Flat mica heaters warm the back wall of a vacuum oven's chamber. Each needs a plate behind it that presses it on the wall, because a heater that lifts off overheats.

Measured from the heater's middle and its back face:
- The heater is 440 × 100 mm and 3 mm thick. It must be pressed over nearly all of its length.
- Two M6 studs, welded to the wall, stand 110 mm to either side. Their places scatter a little. Each gets a conical spring washer, 14 mm across, and a nut.
- A terminal block, 48 mm wide and 13 mm high, stands on one end of the heater from 198 mm outward.
- Stiffening ribs run along the wall 77 mm above, below or both.
- Insulation begins 15 mm behind the heater.
- Temperature: up to 260 °C, in dry air.
- Yearly need: 900.

Only two studs press a heater 440 mm long, so the plate between and beyond them must be stiff.

A flat 1.5 mm strip would bow away from the heater. I fold both long edges outward into rims 12 mm high. The section's second moment rises from about 29 to 1,260 mm⁴, some 40 times, for two bends. The rims still end 3 mm short of the insulation.

- **Length.** 390 mm. The plate ends 3 mm before the terminal block and leaves only 25 mm of heater uncovered at each end. Both ends are alike, so it can't be fitted the wrong way round.
- **Width.** 103 mm over the rims, which covers the heater and clears the ribs.
- **Holes.** 8 mm for M6, which gives 1 mm all round for the scatter of the welded studs. The 14 mm washers still cover them.

Laser-cut and folded 304 needs no coating at 260 °C.

The part in CadQuery (millimetres):

```python
"""Back clamp."""

import cadquery as cq

LOOSE = {4: 5.5, 5: 6.6, 6: 8}  # where a weld places the thread
BACK_HEATER = (440, 100)
CLAMP_END = 25
CLAMP_T = 1.5
CLAMP_RIM = 12
CLAMP_STUDS = 2
STUD_PITCH = 220


def folded(length, width, height, t):
    """A sheet folded up along both sides, width apart inside; the inside radius is t."""
    inside = (
        cq.Workplane("XY", origin=(0, 0, t))
        .box(length, width, height, centered=(True, True, False))
        .edges("|X and <Z")
        .fillet(t)
    )
    return (
        cq.Workplane("XY")
        .box(length, width + 2 * t, height, centered=(True, True, False))
        .edges("|X and <Z")
        .fillet(2 * t)
        .cut(inside)
    )


def heater_clamp(length, width):
    """Presses a heater flat on its wall"""
    return (
        folded(length - 2 * CLAMP_END, width, CLAMP_RIM, CLAMP_T)
        .faces("<Z")
        .workplane(origin=(0, 0, 0))
        .rarray(STUD_PITCH, 1, CLAMP_STUDS, 1)
        .hole(LOOSE[6])
    )


result = heater_clamp(*BACK_HEATER)
```
